Left plate of a 35 kV breaker's spring drive; 500 a year, indoors, with condensation. Positions are forward/up in mm from the main shaft.

- Bearing housings, spigot 62, three M6 at radius 38 (0°, 120°, 240°): 0/0, 55/92
- Motor ring, spigot 34, two M6 at radius 48 (60°, 240°): 153.05/63.88
- Anchor rod 20: -88/269
- Latch shaft 20: -92/24
- Latch stop 16: -29/-52
- Half-shaft bushes 14: 55/181, -35/181
- Tie bars, M10: -99.5/-71.5, 170/-71.5, -99.5/204, 125/239
- Slide studs 8: 29/46, 29/139
- Pawl stud, lever stop, M6: 165.0/19.5, 106/63.9
- Magnets, M3: 82/216, 110/194, -8/216, 20/194
- Spring posts 6: 127.7/9.5, 48/146, 103/233, 13/233
- Grommets 28: 40/269, 125/-60

The anchor rod pulls toward 55/92 with 2.3 kN. Deck 84 below, wall 112 behind, roof 305 above, cover 208 in front.

Shafts, latches, magnets and motor only work together if their distances hold, so one flat plate carries them all. It needs no bends and is laser-cut from S235, which suits 500 a year better than a casting with its pattern. The laser alone holds neither a press fit nor these distances, so the bearing seats, the motor ring's seat and the holes for shafts, bushes, studs and posts are cut small, then bored or reamed in one clamping. Zinc plating with yellow passivation guards the steel against the condensation.

I take 6 mm. The anchor rod then presses on its hole with 2300 / (20 × 6) = 19 MPa, and the M6 screws of the bearing housings and the motor ring find a full diameter of thread in the plate itself. The pawl stud, lever stop and magnets have their own threads, so they get clearance holes and are screwed on from outside. The tie bars get 11 mm holes for their M10 bolts.

The outline is a plain rectangle, 302 by 380 mm. It stands on the deck and reaches back to the wall, which leaves 18 mm to the cover and 9 mm to the roof. The two 62 mm bearing seats, 107 mm apart, leave 45 mm between them. A slide stud's 8 mm hole and an M6 hole of the upper housing lie on that line, so 31 mm of plate remains, with 4 mm at the thinnest, between the M6 hole and its seat.

The part in build123d (millimetres):

```python
"""Left module plate. x runs to the right, y forward and z up; the main shaft is at y = 280, z = 316."""

import math
from build123d import *

CLEAR = {3: 3.4, 4: 4.5, 5: 5.5, 6: 6.6, 8: 9, 10: 11, 12: 13.5, 16: 17}  # clearance holes
O = (0, 0)


def polar(centre, radius, angle):
    return centre[0] + radius * math.cos(math.radians(angle)), centre[1] + radius * math.sin(math.radians(angle))


HOOD_T = 3
DECK_Z = 232
WALL_Y = 165
BUTTON_Z = 555
MAIN_AT = (280, 316)
PIN_D = 16
PLATE_IN, PLATE_T, PLATE_FRONT, PLATE_TOP, BAR = 92, 6, 470, 612, 25
PLATE_OUT, PLATE_BACK = PLATE_IN + PLATE_T, WALL_Y + HOOD_T
FLOOR_BARS_AT = [(y, DECK_Z + BAR / 2) for y in (PLATE_BACK + BAR / 2, 450)]
WALL_BAR_AT = (PLATE_BACK + BAR / 2, 520)
BUTTON_BAR_AT = (405, BUTTON_Z)
HOUSING_SPIGOT = 62
HOUSING_SCREW_R, HOUSING_SCREW_ANGLES = 38, (0, 120, 240)
CAM_AT = (335, 408)
ANCHOR_AT = (192, 585)
ANCHOR_D = 20
MODULE = 2
PINION_TEETH = 17
WHEEL_TEETH = 85
MESH_ANGLE = -16
LAY_AT = polar(CAM_AT, MODULE * (PINION_TEETH + WHEEL_TEETH) / 2, MESH_ANGLE)
RING_SPIGOT_D = 34
RING_EAR_R = 48
RING_EAR_ANGLES = (60, 240)
PAWL_R = 46
PAWL_LEAD = 45
POST_R = 60
POST_LEAD = 5
FEED_ANGLE = 60
HOLD_ANGLE = 240
HAND_STOP_R = 47
PAWLS_AT = [polar(LAY_AT, PAWL_R, a + PAWL_LEAD) for a in (FEED_ANGLE, HOLD_ANGLE)]
PAWL_POSTS_AT = [polar(LAY_AT, POST_R, a + POST_LEAD) for a in (FEED_ANGLE, HOLD_ANGLE)]
HAND_STOP_AT = polar(LAY_AT, HAND_STOP_R, 180)
RETURN_POST_AT = (328, 462)
LATCH_AT = (188, 340)
LATCH_STOP_AT = (251, 264)
LATCH_SHAFT_D = 20
RELEASE_Z = 497
HALF_JOURNAL_D = 12
CLOSE_AT, TRIP_AT = (CAM_AT[0], RELEASE_Z), (245, RELEASE_Z)
RELEASES_AT = (CLOSE_AT, TRIP_AT)
PADDLE_EYE = 52
PADDLE_POST = 48
COIL_ARM = 24
COIL_OFFSET = 41
COIL_SCREWS = ((-14, 11), (14, -11))
STUD_D = 8
SLIDE_Y = 309
SLIDE_STUD_ZS = (362, 455)
BARS_AT = (*FLOOR_BARS_AT, WALL_BAR_AT, BUTTON_BAR_AT)
RING_SCREWS_AT = [polar(LAY_AT, RING_EAR_R, a) for a in RING_EAR_ANGLES]
COILS_AT = [(y + COIL_OFFSET, z + COIL_ARM) for y, z in RELEASES_AT]
COIL_SCREWS_AT = [(y + u, z + v) for y, z in COILS_AT for u, v in COIL_SCREWS]
SLIDE_STUDS_AT = [(SLIDE_Y, z) for z in SLIDE_STUD_ZS]
PADDLE_POSTS_AT = [(y + PADDLE_POST, z + PADDLE_EYE) for y, z in RELEASES_AT]
LEFT_POSTS_AT = (PAWL_POSTS_AT[1], RETURN_POST_AT, *PADDLE_POSTS_AT)
GROMMET_D = 28
LOOM_AT = (320, 585)
TRUCK_LOOM_AT = (405, 256)
POST_D = 6
X, Y, Z = Vector(1, 0, 0), Vector(0, 1, 0), Vector(0, 0, 1)
CUT = Mode.SUBTRACT


def outline(*corners):
    """A face in the XY plane through corners (u, v) or (u, v, radius)."""
    if sum(a[0] * b[1] - a[1] * b[0] for a, b in zip(corners, corners[1:] + corners[:1])) < 0:
        corners = corners[::-1]
    points, runs = [Vector(c[0], c[1]) for c in corners], []
    for k, (corner, p) in enumerate(zip(corners, points)):
        if len(corner) == 2:
            runs.append([p])
            continue
        a, b = (points[k - 1] - p).normalized(), (points[(k + 1) % len(points)] - p).normalized()
        half = math.acos(a.dot(b)) / 2
        leg, sag = corner[2] / math.tan(half), corner[2] / math.sin(half) - corner[2]
        runs.append([p + a * leg, p + (a + b).normalized() * sag, p + b * leg])
    edges = []
    for run, following in zip(runs, runs[1:] + runs[:1]):
        if len(run) == 3:
            edges.append(Edge.make_three_point_arc(*run))
        if (following[0] - run[-1]).length > 1e-6:
            edges.append(Edge.make_line(run[-1], following[0]))
    return Face(Wire(edges))


def prism(face, axis, start, end, mode=Mode.ADD):
    """Extrudes a face along an axis; its (u, v) are the other two coordinates in the order x, y, z."""
    plane, way = {"x": (Plane.YZ.offset(start), X), "y": (Plane.XZ.offset(-start), Y), "z": (Plane.XY.offset(start), Z)}[axis]
    extrude(plane * face, amount=end - start, dir=way, mode=mode)


def rounds(d, axis, start, end, *places, mode=Mode.ADD):
    """Cylinders along an axis, at places given by the other two coordinates."""
    k, turn = {"x": (0, (0, 90, 0)), "y": (1, (90, 0, 0)), "z": (2, (0, 0, 0))}[axis]
    with Locations(*[(*p[:k], (start + end) / 2, *p[k:]) for p in places or [O]]):
        Cylinder(d / 2, abs(end - start), rotation=turn, mode=mode)


def holes(d, axis, start, end, *places):
    rounds(d, axis, start, end, *places, mode=CUT)


def housing_seat(start, end, at):
    holes(HOUSING_SPIGOT, "x", start, end, at)
    holes(6, "x", start, end, *[polar(at, HOUSING_SCREW_R, a) for a in HOUSING_SCREW_ANGLES])


def module_plate(side):
    """What the left plate (side -1) and the right plate (side 1) of the drive share."""
    a, b = sorted((side * PLATE_IN, side * PLATE_OUT))
    prism(outline((PLATE_BACK, DECK_Z, 3), (PLATE_FRONT, DECK_Z, 3), (PLATE_FRONT, PLATE_TOP, 10), (PLATE_BACK, PLATE_TOP, 10)), "x", a, b)
    housing_seat(a, b, MAIN_AT)
    housing_seat(a, b, CAM_AT)
    holes(CLEAR[10], "x", a, b, *BARS_AT)
    holes(ANCHOR_D, "x", a, b, ANCHOR_AT)
    holes(LATCH_SHAFT_D, "x", a, b, LATCH_AT)
    holes(PIN_D, "x", a, b, LATCH_STOP_AT)
    holes(HALF_JOURNAL_D + 2, "x", a, b, *RELEASES_AT)
    holes(GROMMET_D, "x", a, b, LOOM_AT, TRUCK_LOOM_AT)
    return a, b


with BuildPart() as plate:
    a, b = module_plate(-1)
    holes(RING_SPIGOT_D, "x", a, b, LAY_AT)
    holes(6, "x", a, b, *RING_SCREWS_AT)
    holes(CLEAR[6], "x", a, b, PAWLS_AT[1], HAND_STOP_AT)
    holes(CLEAR[3], "x", a, b, *COIL_SCREWS_AT)
    holes(STUD_D, "x", a, b, *SLIDE_STUDS_AT)
    holes(POST_D, "x", a, b, *LEFT_POSTS_AT)

result = plate.part
```
